An air cylinder for a clamp needs its tube: 63 mm bore, 9 bar proof pressure, 1,500 a year. Covers close both ends, each with a spigot 62.9 mm in diameter and 7 mm long that carries an O-ring about 63.9 mm over its outside. Four M5 screws on a 73 mm circle hold each cover and reach 11 mm into the tube. Between the spigots, the piston is 21 mm long and travels 87.8 mm. It stops 3.2 mm short of the front spigot, and at the rear on a bumper that stands 2 mm proud. Round 4 mm switches must be held along both sides, close to the magnet in the piston.

Adding up the inside gives the length: 7 + 3.2 + 21 + 87.8 + 2 + 7 = 128 mm.

Pressure hardly matters to the wall; the cover screws do. With 82 mm outside, the wall is 9.5 mm, which leaves 2.5 mm inside each M5 hole and 2 mm outside it. The threads are 13 mm deep for 11 mm of screw.

Two C-slots along each side, 4.2 mm round with a 2.6 mm mouth, hold the switches. They leave 4.4 mm to the bore, where 9 bar gives 0.9 x 31.5 / 4.4 = 6.4 MPa. Since the slots run the full length, the section is extruded in 6063-T6, then sawn, bored, tapped, honed and anodised.

Each end of the bore opens to 64.5 mm over a 2 mm taper. That is wider than the free O-ring, so the ring slides in without being cut.

The part in CadQuery (millimetres):

```python
"""Barrel."""

from math import cos, radians, sin, tan
import cadquery as cq


def polar(origin, radius, angle):
    return (origin[0] + radius * cos(radians(angle)), origin[1] + radius * sin(radians(angle)))


BORE, BARREL_D, BARREL_L = 63, 82, 128
SENSOR_SLOT_D, SENSOR_SLOT_MOUTH, SENSOR_SLOT_R, SENSOR_SLOT_ANGLE = 4.2, 2.6, 38, 8.5  # C-slots for 4 mm round switches
COVER_CIRCLE = 73
COVER_SCREW = 5
COVER_PITCH = 0.8
COVER_TAP = 13
LEAD_IN = 2
LEAD_ANGLE = 20
DRILL_POINT, TAP_RUN_OUT = 140, 2
SCREWS = [polar((0, 0), COVER_CIRCLE / 2, angle) for angle in range(45, 360, 90)]


def turned(profile):
    """Revolves a list of (diameter, z) about z."""
    return (
        cq.Workplane("XZ")
        .polyline([(d / 2, z) for d, z in profile])
        .close()
        .revolve(360, (0, 0, 0), (0, 1, 0))
    )


def drilled(*steps):
    """A blind hole down from z = 0: (diameter, depth) of each step, then the drill's point."""
    profile, top = [(0, 0)], 0
    for d, depth in steps:
        profile += [(d, -top), (d, -depth)]
        top = depth
    return turned(profile + [(0, -top - d / 2 / tan(radians(DRILL_POINT / 2)))])


barrel = cq.Workplane("XY").circle(BARREL_D / 2).extrude(BARREL_L)
for start in (-SENSOR_SLOT_ANGLE, SENSOR_SLOT_ANGLE):
    slots = cq.Workplane("XY").polarArray(SENSOR_SLOT_R, start, 360, 2).circle(SENSOR_SLOT_D / 2).extrude(BARREL_L)
    mouths = (
        cq.Workplane("XY")
        .polarArray(SENSOR_SLOT_R + SENSOR_SLOT_D / 2, start, 360, 2)
        .rect(SENSOR_SLOT_D, SENSOR_SLOT_MOUTH)
        .extrude(BARREL_L)
    )
    barrel = barrel.cut(slots).cut(mouths)

mouth = BORE + 2 * LEAD_IN * tan(radians(LEAD_ANGLE))
barrel = barrel.cut(
    turned([(0, 0), (mouth, 0), (BORE, LEAD_IN), (BORE, BARREL_L - LEAD_IN), (mouth, BARREL_L), (0, BARREL_L)])
)

screw_hole = drilled((COVER_SCREW, COVER_TAP), (COVER_SCREW - COVER_PITCH, COVER_TAP + TAP_RUN_OUT))
for x, y in SCREWS:
    barrel = barrel.cut(screw_hole.translate((x, y, BARREL_L)))
    barrel = barrel.cut(screw_hole.mirror("XY").translate((x, y, 0)))

result = barrel
```
